Sensor cables run up a stacker's mast, over a wheel at its head, and down to the moving carriage. This part is that wheel.

- One cable, 7 mm thick, pulled with 30 to 60 N. Its two runs hang 96 mm apart, centre to centre.
- It turns on a 12 mm shoulder screw with a 30 mm long shoulder, fixed in a steel hanger. The hanger's face is 12.1 mm from the plane of the cable.
- On that face, 34 mm above the screw, sits a pin head 31 mm across and 3 mm high. The pin's end play lets it stand up to 0.7 mm further out. The wheel must clear it.
- A 5 mm keeper pin crosses 55 mm above the screw's axis, to hold a slack cable in.
- Slow, intermittent turning, indoors, with no greasing.
- 600 a year.

Two cable runs of 60 N load the axle with only 120 N. Over a bore 12.2 mm wide and 29.5 long that is 0.33 MPa, so no bearing is needed. Acetal runs dry on the steel shoulder and is kind to the cable's jacket. The wheel is turned, grooved and drilled from bar.

The groove is 7.2 mm wide, with its floor at 89 mm diameter, which puts the cable's centre on a 48 mm radius. The rim is 102 mm across and passes the keeper pin by 1.5 mm, far too little for a 7 mm cable to escape.

Toward the hanger the hub is only 24 mm across, so it misses the pin head. It keeps the rim more than 2 mm clear of that head, even with the pin at the end of its play and the wheel tilted on its screw. A 12 mm boss on the other side uses the rest of the shoulder as bearing length, which keeps the wheel from tipping. About 0.5 mm of end play remains.

The part in FreeCAD (millimetres):

```python
"""Cable sheave. Its groove lies in z = 0, its hub toward the hanger."""

import FreeCAD as App
import Part
from FreeCAD import Vector

T16 = 15.88
CHAIN_X = 113
HANGER_GAP = 34
WIRE_X = 68
WIRE_R = 48
WIRE_D = 7
WIRE_HUB = CHAIN_X - HANGER_GAP / 2 - T16
WIRE_SHEAVE = (102, 11.2, 7.2, 24, 12.2)
WIRE_BOSS = (34, 12)


def turned(points):
    """Revolves a section (radius, z) about z."""
    spots = [Vector(r, 0, z) for r, z in points]
    face = Part.Face(Part.makePolygon(spots + spots[:1]))
    return face.revolve(Vector(0, 0, 0), Vector(0, 0, 1), 360)


(rim, a, groove, hub, inside), root, top = (size / 2 for size in WIRE_SHEAVE), WIRE_R - WIRE_D / 2, WIRE_HUB - WIRE_X - 0.2
sheave = turned([
    (inside, -a - WIRE_BOSS[1]),
    (WIRE_BOSS[0] / 2, -a - WIRE_BOSS[1]),
    (WIRE_BOSS[0] / 2, -a),
    (rim, -a),
    (rim, -groove),
    (root, -groove),
    (root, groove),
    (rim, groove),
    (rim, a),
    (hub, a),
    (hub, top),
    (inside, top),
])

result = sheave
Part.show(result)
```
